- Hangs level at the end of a palletizing robot's forearm and holds the drive that turns the load.
- Datum: wrist pivot; −x forward, y across, z up.
- Pivot shaft: 60 mm, collar at y −30, retaining cover at y −160.
- Levelling rod's pin: 30 mm, at x −336, z 316, between y −102 and −160.
- Gearbox below a face at x −250, y 0, z −160: pilot 160, twelve M8 on 182. Motor above, face at z −105: pilot 110, four M8 on 130; plugs at its front.
- Forearm's eye with its cap, 140 across, turns round the pivot from y −28 to 104.
- Socket bracket: two M6 at x −346, y −108, z −88 and −122. Cable clamp: two M6 33 apart, round x −205, y 134, z −70. Zeroing gauge: M12 × 1 along y, at x −250, y 127, z −206.
- Oil: two M10 × 1 plugs in the motor's face, at x −322, y 0 and at x −250, y −72; plugged M16 × 1.5 port for a filler hose, at x −214, y −154, z −56.
- Loads: 1,770 N on the gearbox; 1,900 N m peak about the vertical.
- Hosed down; 400 a year.

This frame hangs at the far end of the arm, so it is cast in A356. Sand cores give the hollow round the drive, which 400 a year wouldn't repay in steel dies.

A barrel with 12 mm walls surrounds motor and gearbox. Beside it a 46 mm side plate joins the barrel to the shaft's hub and the rod's pin, and leaves the forearm's eye free. The hub uses all 130 mm between collar and cover, for a long grip on the shaft.

The 1,900 N m about the vertical pry the barrel off the plate. A haunch 18 mm proud of the plate therefore runs from hub to barrel, blended with R20. I estimate ±51 MPa there at rated torques, against about 60 that the alloy endures; this margin has to be tested.

Both pin seats are bored in one set-up, as their positions decide how level the load hangs. For machining, the casting stands on two feet and the clamp's pad, all at y 134. Windows in the barrel let the motor's plugs out.

The barrel's lowest window is the front one, whose rounded corner meets the inside of the wall at z −59. With no other way out, hosing would leave about 1.2 litres of water round the motor, 46 mm deep over the face at z −105. A 12 mm drain hole therefore runs along y at x −260, z −100, drilled from the clamp's side through the wall and on to y 76. Its bottom lies 1 mm below the motor's face, so that no sill holds water back, and it stops short of the motor's flange, whose edge is at y 63.

The part in CadQuery (millimetres):

```python
"""Wrist frame."""

import math
import cadquery as cq

X, Y, Z = cq.Vector(1, 0, 0), cq.Vector(0, 1, 0), cq.Vector(0, 0, 1)
PITCH = {3: 0.5, 4: 0.7, 5: 0.8, 6: 1, 8: 1.25, 10: 1.5, 12: 1.75, 16: 2}
DRILL_POINT = 140
STOCK = 3  # left on castings for machining
DRAFT = 2
BEVEL = STOCK + 1  # cast on the rim of a face that is milled, which leaves its edge broken
FLANGE_X = -250
FRONT_LEG = cq.Vector(-336, 0, 316)
BOSS_NEAR, BOSS_FAR = -160, -102  # faces of the bosses that hold the rods' pins
PLATE_Y, PLATE_T = (BOSS_NEAR + BOSS_FAR) / 2, 46  # the side plate's middle and thickness
WRIST_MOTOR = dict(flange=12, spigot=110, circle=130, screw=8, screw_length=25, seat=162, plugs=144)
WRIST_REDUCER = dict(body=160, flange=204, thick=20, circle=182, screws=12, screw=8, screw_length=35, back=25, motor=55, plugs=2)
PILOT_DEPTH = 20
OIL_PLUG = 10
OIL_GAP, MOTOR_CORD = 5, 2  # behind each reducer; the O-ring round each motor's spigot
DRAIN = 16
WRIST_Z = -160
WRIST_SEAT = cq.Plane((FLANGE_X, 0, WRIST_Z), -X, -Z)  # on the wrist frame
WRIST_HUB_Y = -30
ROD_PIVOT = dict(d=30, fillets=(1, 0.8), eye=104, shank=BOSS_FAR - BOSS_NEAR - 1)
WRIST_PIVOT = dict(d=60, fillets=(2, 1.2), eye=136, shank=WRIST_HUB_Y - BOSS_NEAR - 1)
WRIST_BARREL = [(WRIST_Z - STOCK, -360, -140, -110, 110, 2), (-125, -374, -128, -122, 122, 2), (-60, -384, -124, -128, 128, 2.1),
                (40, -404, -124, -130, 130, 2.1), (100, -430, -126, -130, 130, 2.1), (170, -412, -130, -128, 128, 2.4), (236, -392, -136, -122, 122, 3)]
WRIST_WALL = 12
WRIST_RIM = [(140, 134), (-22, 110, 70), (-110, 222), (-110, 250), (140, 250)]  # y, z: the barrel's rim sweeps up into the horn
WRIST_WINDOW = [(-226, -18, 14), (-122, 48, 32), (-278, 196, 20)]
WRIST_HAUNCH = dict(corners=[(-240, 4), (-240, -122), (-10, -34), (-10, 44)], y=-104, t=28, edge=10, blend=20)
WRIST_BRACKET_Y = -108
WRIST_BRACKET_SCREWS = [(-346, -88), (-346, -122)]
WRIST_CLAMP_AT = cq.Vector(-205, 134, -70)
TOOL = dict(d=200)  # ISO 9409-1-160-6-M10
GAUGE = 12
WRIST_CLAMP = dict(holes=33)  # DIN 3015-1
CLAMP_THREAD = 10


def across(x=0.0, z=0.0, y=0.0):
    """A frame whose axis runs along +y through x, z."""
    return cq.Plane((x, y, z), X, Y)


def side(y):
    """The arm's plane at y, drawn in x and z; its normal is -y."""
    return cq.Plane((0, y, 0), X, -Y)


def bolt_circle(plane, d, count, z=0.0, start=None):
    start = 180 / count if start is None else start
    angles = [math.radians(start + 360 * k / count) for k in range(count)]
    return [plane.toWorldCoords((d / 2 * math.cos(a), d / 2 * math.sin(a), z)) for a in angles]


def outline(corners, plane):
    """A face through corners (u, v) or (u, v, radius)."""
    face = cq.Face.makeFromWires(cq.Wire.makePolygon([cq.Vector(c[0], c[1], 0) for c in corners], close=True))
    for c in corners:
        if len(c) > 2:
            corner = min(face.Vertices(), key=lambda v: math.dist(v.toTuple()[:2], c[:2]))
            face = face.fillet2D(c[2], [corner])
    return cq.Workplane(plane).newObject([face.moved(cq.Location(plane))])


def belt(circles, plane, grow=0.0):
    """A belt laid anticlockwise round circles (u, v, radius); a negative radius is a hollow."""
    runs = []
    for (u, v, r), (p, q, s) in zip(circles, circles[1:] + circles[:1]):
        way = cq.Vector(p - u, q - v, 0)
        lean, way = (r - s) / way.Length, way.normalized()
        out = way * lean + way.cross(Z) * math.sqrt(1 - lean * lean)
        runs.append((cq.Vector(u, v, 0) + out * (r + grow), cq.Vector(p, q, 0) + out * (s + grow)))
    edges = []
    for (a, b), (c, _) in zip(runs, runs[1:] + runs[:1]):
        edges += [cq.Edge.makeLine(a, b), cq.Edge.makeTangentArc(b, b - a, c)]
    return cq.Wire.assembleEdges(edges).moved(cq.Location(plane))


def hollow(a, b, r):
    """The hollow of radius r in a belt between the circles a and b."""
    way = cq.Vector(b[0] - a[0], b[1] - a[1], 0)
    along = ((a[2] + r + 1) ** 2 - (b[2] + r + 1) ** 2 + way.Length ** 2) / (2 * way.Length)
    way = way.normalized()
    centre = cq.Vector(a[0], a[1], 0) + way * along + way.cross(Z) * math.sqrt((a[2] + r + 1) ** 2 - along ** 2)
    return centre.x, centre.y, -r


def turn(profile, plane):
    """Revolves a half section (radius, height) about the plane's normal."""
    half = cq.Plane(plane.origin, plane.xDir, -plane.yDir)
    return cq.Workplane(half).polyline(profile).close().revolve(360, (0, 0, 0), (0, 1, 0))


def ring(bore, d, z0, z1):
    return [(bore / 2, z0), (d / 2, z0), (d / 2, z1), (bore / 2, z1)]


def boss(r, z0, z1, parting=None):
    """The half section of a cast boss: r at the parting, with draft away from it."""
    parting = z0 if parting is None else parting
    levels = [z0, parting, z1] if min(z0, z1) < parting < max(z0, z1) else [z0, z1]
    return [(0, z0), *((r - abs(z - parting) * math.tan(math.radians(DRAFT)), z) for z in levels), (0, z1)]


def bevelled_boss(r, z0, z1, parting=None):
    """A boss with a bevel round each free end; without a parting, z0 is its root."""
    bevel, free = math.copysign(BEVEL, z1 - z0), parting is not None
    wall = boss(r, z0 + bevel * free, z1 - bevel, parting)[1:-1]
    return [(0, z0), *[(wall[0][0] - BEVEL, z0)] * free, *wall, (wall[-1][0] - BEVEL, z1), (0, z1)]


def cast_plate(half, y, edge):
    """A plate with draft to both sides of its parting at y, and rounded edges."""
    return half.faces("<Y").edges().fillet(edge).mirror("XZ", (0, y, 0), union=True)


def section(z, x0, x1, y0, y1, n, mid):
    """A full oval across Z, widest at mid, from where both halves lean in by the draft. n: 2 an ellipse, 6 nearly square."""
    x, half, edges = (x0 + x1) / 2, (x1 - x0) / 2, []
    turns = [k * math.pi / 400 for k in range(401)]
    rise = [abs(math.sin(t)) ** (2 / n) if 0 < k < 400 else 0 for k, t in enumerate(turns)]
    for high in (y1 - mid, y0 - mid):
        lean = math.tan(math.radians(1.5 * DRAFT)) * abs(high)
        fine = [(x + (half - lean * r) * math.copysign(abs(math.cos(t)) ** (2 / n), math.cos(t)), mid + high * r, z) for t, r in zip(turns, rise)]
        run = [0]
        for a, b in zip(fine, fine[1:]):
            run.append(run[-1] + math.dist(a, b))
        points = [cq.Vector(*fine[0])]
        for k in range(1, 12):
            s = run[-1] * k / 12
            i = sum(r <= s for r in run) - 1
            a, b = cq.Vector(*fine[i]), cq.Vector(*fine[i + 1])
            points.append(a + (b - a) * ((s - run[i]) / (run[i + 1] - run[i])))
        points.append(cq.Vector(*fine[-1]))
        ways = [cq.Vector(-lean, way * high, 0).normalized() * (run[-1] / 12) for way in (1, -1)]
        edges.append(cq.Edge.makeSpline(points, ways, parameters=list(range(13)), scale=False))
    return cq.Wire.assembleEdges(edges)


def even(rows, count=16):
    """Rows at even steps, on curves that pass through the given ones and never overshoot them."""
    steps = [math.hypot(b[0] - a[0], max(abs(v - u) for u, v in zip(a[1:5], b[1:5]))) for a, b in zip(rows, rows[1:])]
    rates = [[(v - u) / h for u, v in zip(a, b)] for a, b, h in zip(rows, rows[1:], steps)]
    slopes = [rates[0], *([2 * p * q / (p + q) if p * q > 0 else 0 for p, q in zip(a, b)] for a, b in zip(rates, rates[1:])), rates[-1]]
    out = []
    for i in range(count):
        s, k = i * sum(steps) / (count - 1), 0
        while k < len(steps) - 1 and s > steps[k]:
            s, k = s - steps[k], k + 1
        t, h = s / steps[k], steps[k]
        out.append([(1 + 2 * t) * (1 - t) ** 2 * a + t * (1 - t) ** 2 * h * p + t * t * (3 - 2 * t) * b + t * t * (t - 1) * h * q
                    for a, b, p, q in zip(rows[k], rows[k + 1], slopes[k], slopes[k + 1])])
    return out


def trunk(rows, wall=0):
    """A loft along z through rows (z, x0, x1, y0, y1, fullness); with a wall, the room inside."""
    wires = [section(z, x0 + wall, x1 - wall, y0 + wall, y1 - wall, n, (y0 + y1) / 2) for z, x0, x1, y0, y1, n in even(rows)]
    return cq.Workplane(obj=cq.Solid.makeLoft(wires))


def flat(at, out, d, inner=0):
    """A round machined face; inside "inner" there is no metal to cut. out points away from the metal."""
    return turn(ring(inner, d, 0, 2 * STOCK), cq.Plane(at, normal=out))


def bore(at, out, d, depth, lead=1):
    """A fitting bore with a lead-in chamfer, opened from a cored or earlier hole."""
    mouth = [(d / 2 + lead, 0), (d / 2, -lead)] if lead else [(d / 2, 0)]
    return turn([(0, 0), *mouth, (d / 2, -depth), (0, -depth)], cq.Plane(at, normal=out))


def holes(points, out, d, depth, tapped=False, through=False):
    """A pattern of drilled or tapped holes."""
    if through:
        floor = [(0, -depth)]
    else:
        drill = round((d - PITCH[d]) * 10 + 0.01) / 10 if tapped else d
        drilled = depth + 3 * PITCH[d] if tapped else depth
        pilot = [(drill / 2, -depth), (drill / 2, -drilled)] if tapped else []
        floor = [*pilot, (0, -drilled - drill / 2 / math.tan(math.radians(DRILL_POINT / 2)))]
    return [turn([(0, 0), (d / 2, 0), (d / 2, -depth), *floor], cq.Plane(p, normal=out)) for p in points]


def case_seat(seat, reducer, motor):
    """What a housing needs on the reducer's side: face, pilot, the motor's bore and the reducer's screw circle."""
    out, wall = seat.zDir, reducer["motor"] - reducer["back"] - OIL_GAP
    floor = -reducer["back"] - OIL_GAP
    return [flat(seat.origin, out, reducer["flange"] + 4, reducer["body"] - 10),
            bore(seat.origin, out, reducer["body"], PILOT_DEPTH + 2),
            bore(seat.origin + out * floor, out, motor["spigot"], wall + STOCK + 1, 0),
            *holes(bolt_circle(seat, reducer["circle"], reducer["screws"]), out, reducer["screw"],
                   reducer["screw_length"] - reducer["thick"] + 3, tapped=True)]


def motor_seat(seat, reducer, motor):
    """The motor's face, its four blind screw holes, the holes for oil and air, and the O-ring's recess."""
    out, wall = -seat.zDir, reducer["motor"] - reducer["back"] - OIL_GAP
    face = seat.origin + out * reducer["motor"]
    return [flat(face, out, motor["seat"], motor["spigot"] - 10),
            *holes(bolt_circle(seat, motor["circle"], 4, -reducer["motor"]), out, motor["screw"],
                   motor["screw_length"] - motor["flange"] + 1.5 * PITCH[motor["screw"]], tapped=True),
            *holes(bolt_circle(seat, motor["plugs"], 4, -reducer["motor"], -90)[:reducer["plugs"]], out, OIL_PLUG, wall, through=True),
            bore(face, out, motor["spigot"] + 2.8 * MOTOR_CORD, 0.8 * MOTOR_CORD, 0)]


def gear_room(reducer, motor):
    """The half section of the cored room for a reducer and its motor's shaft."""
    r, floor = reducer["body"] / 2, -reducer["back"] - OIL_GAP
    return [(0, STOCK + 1), (r - STOCK, STOCK + 1), (r - STOCK, -PILOT_DEPTH), (r + 3, -PILOT_DEPTH - 1), (r + 3, floor + 4), (r - 1, floor),
            (motor["spigot"] / 2 - STOCK, floor),
            (motor["spigot"] / 2 - STOCK, -reducer["motor"] - STOCK - 1), (0, -reducer["motor"] - STOCK - 1)]


def pin_seat(plane, pivot):
    return [flat(plane.origin, plane.zDir, pivot["eye"] + 12),
            bore(plane.origin, plane.zDir, pivot["d"], pivot["shank"] + STOCK + 2, pivot["fillets"][0])]


def pin_back(plane, pivot):
    return flat(plane.origin - plane.zDir * (pivot["shank"] + 1), -plane.zDir, pivot["eye"] + 12)


WRIST_PIN, HORN_PIN = across(y=WRIST_HUB_Y), across(FRONT_LEG.x, FRONT_LEG.z, BOSS_FAR)
WRIST_CLAMP_SEAT = cq.Plane(WRIST_CLAMP_AT, -X, Y)
WRIST_BRACKET_POINTS = [cq.Vector(x, WRIST_BRACKET_Y, z) for x, z in WRIST_BRACKET_SCREWS]
WRIST_FEET = [cq.Vector(x, WRIST_CLAMP_AT.y, z) for x, z in ((-215, 45), (-300, -110))]  # it is machined standing on these


def wrist_frame_casting():
    horn, hub, heel, nose = (FRONT_LEG.x, FRONT_LEG.z, 50), (0, 0, 62), (-222, -108, 40), (-366, 112, 36)
    slope = math.tan(math.radians(DRAFT))

    part = trunk(WRIST_BARREL)
    part = part.cut(outline(WRIST_RIM, cq.Plane((0, 0, 0), Y, X)).extrude(-480))
    part = part.cut(outline([(-312, 250), (-284, 128), (-250, 104), (-100, 62), (-100, 250)], side(0)).extrude(140, both=True))
    part = part.union(turn(bevelled_boss(66, BOSS_NEAR - STOCK, WRIST_HUB_Y + STOCK, PLATE_Y), across()))

    # the haunch, blended into the barrel and the hub
    haunch = cq.Workplane(side(WRIST_HAUNCH["y"])).polyline(WRIST_HAUNCH["corners"]).close().extrude(WRIST_HAUNCH["t"] / 2, taper=DRAFT)
    part = part.union(cast_plate(haunch, WRIST_HAUNCH["y"], WRIST_HAUNCH["edge"]))
    at_barrel = cq.selectors.BoxSelector((-245, -125, -130), (-140, -80, 60), boundingbox=True)
    at_hub = cq.selectors.BoxSelector((-80, -125, -60), (-30, -80, 50), boundingbox=True)
    part = part.edges(at_barrel + at_hub).fillet(WRIST_HAUNCH["blend"])

    # the side plate
    circles = [hub, (-250, 262, 46), horn, hollow(horn, nose, 420), nose, (-262, -108, 40), heel, hollow(heel, hub, 420)]
    plate = cq.Solid.makeLoft([belt(circles, side(PLATE_Y)), belt(circles, side(PLATE_Y - PLATE_T / 2), -PLATE_T / 2 * slope)], True)
    part = part.union(cast_plate(cq.Workplane(obj=plate), PLATE_Y, 14))

    part = part.union(turn(bevelled_boss(ROD_PIVOT["eye"] / 2 + 3, BOSS_NEAR - STOCK, BOSS_FAR + STOCK, PLATE_Y), across(*horn[:2])))
    part = part.union(turn(bevelled_boss(32, -34, STOCK), WRIST_CLAMP_SEAT))
    for p in WRIST_FEET:
        part = part.union(turn(bevelled_boss(16, -36, STOCK), cq.Plane(p, normal=Y)))
    for p in WRIST_BRACKET_POINTS:
        part = part.union(turn(boss(13, -40, STOCK), cq.Plane(p, normal=-Y)))
    # for the zeroing cartridge
    part = part.union(outline([(FLANGE_X - 16, -222, 12), (FLANGE_X + 16, -222, 12), (FLANGE_X + 22, -110), (FLANGE_X - 22, -110)],
                              side(TOOL["d"] / 2 + 27)).extrude(20))

    # the room inside the barrel
    above = cq.Workplane("XY", origin=(FLANGE_X, 0, WRIST_Z + WRIST_REDUCER["motor"] + STOCK)).rect(600, 600).extrude(500)
    room = trunk(WRIST_BARREL, WRIST_WALL).intersect(above).cut(turn(ring(0, 56, -26, 0), WRIST_CLAMP_SEAT))
    part = part.cut(room)

    window = cq.Solid.makeLoft([belt(WRIST_WINDOW, side(-40)), belt(WRIST_WINDOW, side(-40 - 130), 130 * slope)], True)
    part = part.cut(cq.Workplane(obj=window))
    part = part.cut(outline([(-480, -66), (-348, -66, 50), (-348, 70, 60), (-480, 70)], side(0)).extrude(170, both=True))
    part = part.cut(outline([(-380, -30), (-290, -30, 24), (-290, 96, 24), (-380, 96, 10)], side(140)).extrude(100))  # for the motor's plugs
    part = part.cut(turn(gear_room(WRIST_REDUCER, WRIST_MOTOR), WRIST_SEAT))
    part = part.cut(turn(ring(0, WRIST_PIVOT["d"] - 2 * STOCK, -140, 10), WRIST_PIN))
    part = part.cut(turn(ring(0, ROD_PIVOT["d"] - 2 * STOCK, -70, 10), HORN_PIN))
    return part


def make_wrist_frame():
    near = PLATE_Y - PLATE_T / 2
    cuts = [
        *case_seat(WRIST_SEAT, WRIST_REDUCER, WRIST_MOTOR),
        *motor_seat(WRIST_SEAT, WRIST_REDUCER, WRIST_MOTOR),
        # far side
        *pin_seat(WRIST_PIN, WRIST_PIVOT),
        *pin_seat(HORN_PIN, ROD_PIVOT),
        flat(WRIST_CLAMP_AT, Y, 70),
        *holes(bolt_circle(WRIST_CLAMP_SEAT, WRIST_CLAMP["holes"], 2), Y, 6, CLAMP_THREAD + 2, tapped=True),
        *(flat(p, Y, 36) for p in WRIST_FEET),
        # near side
        pin_back(WRIST_PIN, WRIST_PIVOT),
        pin_back(HORN_PIN, ROD_PIVOT),
        *(flat(p, -Y, 26) for p in WRIST_BRACKET_POINTS),
        *holes(WRIST_BRACKET_POINTS, -Y, 6, 15, tapped=True),
        # zeroing cartridge
        *holes([cq.Vector(FLANGE_X, TOOL["d"] / 2 + 27, -206)], Y, GAUGE, 20, through=True),
        # port for the oil filler hose
        *holes([cq.Vector(-214, near, -56)], -Y, DRAIN, PLATE_T + 2, through=True),
        # water drain
        *holes([cq.Vector(-260, WRIST_CLAMP_AT.y, -100)], Y, 12, WRIST_CLAMP_AT.y - 76),  # its bottom is 1 below the motor's face
        # fixture holes
        *holes([cq.Vector(x, near, z) for x, z in ((-262, 252), (-70, 95))], -Y, 6, PLATE_T, through=True),
    ]
    part = wrist_frame_casting()
    for tool in cuts:
        part = part.cut(tool)
    return part


result = make_wrist_frame()
```
